In a leg brace, one 10 mm stainless shank rod carries the whole knee drive and needs stiffening against fore-and-aft bending for a million strides. Heights are measured down from the knee axis. The drive lever is welded to the rod's back from 63 to 102 mm. Brackets of 3 mm stainless sheet pass the load to the calf at 115, 169 and 246 mm; the middle one comes from the front and may be welded to whatever stands there, and the last is 16 mm wide. Just below the lever the rod sees 15 N m, which falls to almost nothing at the last bracket. The front of the rod is free, and ten braces a year each need one.

Alone, the 10 mm rod has a section modulus of 98 mm³, so 15 N m gives 153 MPa on each hard swing, too much for a welded bar that must last a million strides. A thicker rod would be heavier over its whole length. A rib on the front adds depth only where the moment is.

I laser-cut it from the brackets' 3 mm stainless 304, which welds to the rod. It is 165 mm long. Placed from 72 mm below the knee, it is highest, 14.8 mm, right where the lever ends. There rod and rib together bring the stress to about 40 MPa at the rib's edge.

From that crest it tapers straight down, as the moment does, and ends just above the last bracket. A 40 mm radius rounds the crest. Both ends run out to 2 mm high, so the stiffness doesn't jump at the weld's ends.

The model, in OpenSCAD:

```openscad
// Rod rib. x runs down the rod from the rib's upper end, 72 mm below the knee axis; y runs forward from the rod's front.

$fn = 360;

TAB_T = 3;
RIB_T = TAB_T;
// its length; the place and height of the crest's corner before it is rounded; the height of its ends
RIB_L = 165;
RIB_PEAK = 20;
RIB_H = 16;
RIB_END_H = 2;

function unit(v) = v / norm(v);
function xy(c) = [c[0], c[1]];

// The points that round corner p, between its neighbours a and b, to radius r; convex corners, counterclockwise
function corner(a, p, b, r) =
    r == 0 ? [p] :
    let (
        u = unit(a - p),
        v = unit(b - p),
        half = acos(u * v) / 2,
        centre = p + unit(u + v) * r / sin(half),
        start = p + u * r / tan(half) - centre,
        from = atan2(start[1], start[0]),
        sweep = 180 - 2 * half,
        steps = ceil($fn * sweep / 360)
    )
    [for (i = [0:steps]) centre + r * [cos(from + sweep * i / steps), sin(from + sweep * i / steps)]];

// corners: [x, y, radius]
module outline(corners) {
    n = len(corners);
    polygon([
        for (i = [0:n - 1])
            each corner(xy(corners[(i + n - 1) % n]), xy(corners[i]), xy(corners[(i + 1) % n]), corners[i][2])
    ]);
}

module rib_outline() {
    outline([[0, 0, 0], [RIB_L, 0, 0], [RIB_L, RIB_END_H, 1], [RIB_PEAK, RIB_H, 40], [0, RIB_END_H, 1]]);
}

module rib() {
    linear_extrude(height = RIB_T, center = true)
        rib_outline();
}

rib();
```
